The tail of a toy puppy is soft and wags 14.6 degrees to each side, 117 times a minute, about a fore-and-aft axis. It is carried by a nylon blade that starts 14.4 mm above that axis, leans back 39 degrees from upright and is 14 mm long, up to 6 mm wide and 2.4 mm thick fore and aft; the blade has holes of 2.6, 2.3 and 1.7 mm at 3.2, 7.4 and 11 mm along it. Children will pull the tail with up to 90 N, its tip should stand about 47 mm above the axis, and 100,000 are made a year for indoor play.

Nothing can be screwed or clipped into something this slim, so the tail is injection moulded in TPE straight over the blade. The grade must be one that bonds to nylon.

The rubber also runs through the three holes and joins the two sides. The plugs alone would carry 90 / 23.5 mm² = 3.8 MPa in double shear, which is a lot for a soft rubber. With the bond on about 113 mm² of blade face, the mean falls to 90 / 136.5 = 0.7 MPa. Both have to work together, and the pull needs a test.

The tail is about 10 mm thick at the root, which covers the 6 mm blade on both sides, and tapers to about 6 mm at a rounded tip. It follows the blade's backward lean and then curves forward. The lower end is cut on a slope of 32 degrees.

The free end above the blade has to bear the 90 N pull too. If it tapered to 1.9 mm, its 2.8 mm² near the tip would carry 90 / 2.8 = 32 MPa, and a soft TPE tears at some 5 to 10 MPa, so a child could pull off a piece small enough to choke on. The tail is therefore at least 6 mm thick from the blade's end to the rounded tip; the stress there is at most 90 / 28.3 = 3.2 MPa. The pull test must grip the tail near its tip too.

The part in CadQuery (millimetres):

```python
"""Tail. Moulded over the rocker's blade and through its three holes."""

import math
import cadquery as cq

TAIL_PATH = [(-39.3, 79.8, 5.4), (-44.2, 85.8, 4.8), (-49.3, 92.5, 3.9), (-51.2, 100.5, 3.4), (-50.7, 108, 3.2), (-49.4, 112.4, 3.1)]  # x, z, radius, upright; no radius under 3, so that a child can't tear off the tip
TAIL_BASE, TAIL_SLOPE = (-41, 0, 82.4), 32
TAIL_AXIS = 68
ROCKER_X, ROCKER_THICK, BLADE_WIDTH = -41, 2.4, 4.2
BLADE_KNEE, BLADE_RAKE, BLADE_REACH, BLADE_BELLY = 82.4, 39, 14, 6  # above the knee the blade follows the tail, and is wider
BLADE_HOLES = ((3.2, 2.6), (7.4, 2.3), (11, 1.7))  # how far along it, and across


def sin(degrees):
    return math.sin(math.radians(degrees))


def cos(degrees):
    return math.cos(math.radians(degrees))


def tan(degrees):
    return math.tan(math.radians(degrees))


TAIL_SEAT = cq.Plane(TAIL_BASE, xDir=(cos(TAIL_SLOPE), 0, sin(TAIL_SLOPE)), normal=(-sin(TAIL_SLOPE), 0, cos(TAIL_SLOPE)))


def tail_outside():
    """About the tail's axis, upright."""
    points = [cq.Vector(x, 0, z) for x, z, _ in TAIL_PATH]
    along = [0.0]
    for a, b in zip(points, points[1:]):
        along.append(along[-1] + (b - a).Length)
    path = cq.Edge.makeSpline(points, parameters=along)
    sections = [
        cq.Workplane(cq.Plane(point, xDir=(0, 1, 0), normal=path.tangentAt(u, mode="parameter"))).circle(r).val()
        for point, u, (_, _, r) in zip(points, along, TAIL_PATH)
    ]
    tip = cq.Workplane("XY", origin=points[-1].toTuple()).sphere(TAIL_PATH[-1][2] + 0.06)
    below = cq.Workplane(TAIL_SEAT).rect(300, 300).extrude(-150)
    return (
        cq.Workplane(obj=cq.Solid.makeLoft(sections))
        .union(tip)
        .cut(below)
        .translate((-ROCKER_X, 0, -TAIL_AXIS))
    )


BLADE = cq.Plane((0, 0, BLADE_KNEE - TAIL_AXIS), xDir=(0, 1, 0), normal=(cos(BLADE_RAKE), 0, sin(BLADE_RAKE)))  # its y runs up the raked blade


def blade_holes():
    reach, more = ROCKER_THICK + 0.4, (ROCKER_THICK + 0.4) * tan(2)
    return [
        cq.Solid.makeCone(d / 2 + more, d / 2 - more, 2 * reach, BLADE.toWorldCoords((0, along, 0)) - cq.Vector(reach, 0, 0), cq.Vector(1, 0, 0))
        for along, d in BLADE_HOLES
    ]


def make_rocker_blade():
    """About the tail's axis: a raked, pierced blade for the tail, on its upright shank."""
    half = [(BLADE_WIDTH / 2, 0), (BLADE_BELLY / 2, 2), (BLADE_BELLY / 2, 6), (BLADE_WIDTH / 2 - 0.3, BLADE_REACH - 2), (0.8, BLADE_REACH)]
    outline = (
        cq.Workplane(BLADE)
        .polyline(half + [(-y, along) for y, along in half[::-1]])
        .close()
        .translate((-ROCKER_THICK / 2, 0, 0))
        .val()
    )
    blade = cq.Workplane(obj=cq.Solid.extrudeLinear(outline, [], cq.Vector(ROCKER_THICK, 0, 0)))
    for hole in blade_holes():
        blade = blade.cut(cq.Workplane(obj=hole))
    shank = cq.Workplane("XY").box(ROCKER_THICK, BLADE_WIDTH, BLADE_KNEE - TAIL_AXIS, centered=(True, True, False))
    return blade.union(shank)


result = tail_outside().cut(make_rocker_blade())
```
